- Soft layer under the cast metal lid of a 52 V drone battery, used in two places. 40,000 a year.
- Datum: the pad's centre; the gap is 1.6 mm in both places.
- Place one: on a heat spreader of 58 x 34 mm, which must give its heat to the lid.
- Place two: over two copper straps, each 16 mm wide and 4 mm apart, of opposite poles. They run along x, one on each side of the datum, from 2 to 18 mm off it in y. Four ribs under the lid, 2.7 mm wide at x ±6 and ±18, run from the lid's wall at y -21.6 to y 14. They press on it and hold the power sockets down as the battery is pushed onto its contacts. The push is up to 160 N.
- The lid must stay insulated from both.
- Closed battery, up to 70 °C.

Both places need something that insulates, yields and stands 70 °C, and one needs heat to pass. Heat-conducting silicone sheet does all of it, so a single part serves twice. It is cut from sheet on a steel-rule die.

The length comes from the spreader and the width from the straps: 58 x 38 mm, with R2 corners so that they do not lift. Over the straps the rectangle spans all four ribs, and reaches 1 mm past each strap's outer edge. A pad as narrow as the spreader, 34 mm, ends 1 mm short of those edges, and on the -y side the ribs run on over that bare copper, with only the 1.6 mm gap between them, which shrinks as the push squeezes the pad. On the spreader the wider pad overhangs by 2 mm on each side.

At 2 mm the sheet is squeezed by a fifth in the 1.6 mm gap. That takes up the casting's tolerance and keeps it in touch with both faces. Where the ribs press it on the straps, 160 N spreads over about 4 x 2.7 x 28 = 302 mm², or 0.53 MPa. Whether the ribs cut into it over many battery changes is to be tested.

CAD program (OpenSCAD, mm):

```openscad
// Lid pad. Insulates, and conducts heat.

$fn = 96;

function corners(x, y) = [[x, y], [-x, y], [-x, -y], [x, -y]];

LID_PAD = corners(29, 19);  // as long as the spreader; 1 past the straps' outer edges in y
LID_PAD_T = 2;
r = 2;

// A polygon, its corners rounded.
module outline(points, r = 0) {
    offset(r = r)
        offset(delta = -r)
            polygon(points);
}

linear_extrude(height = LID_PAD_T)
    outline(LID_PAD, r);
```
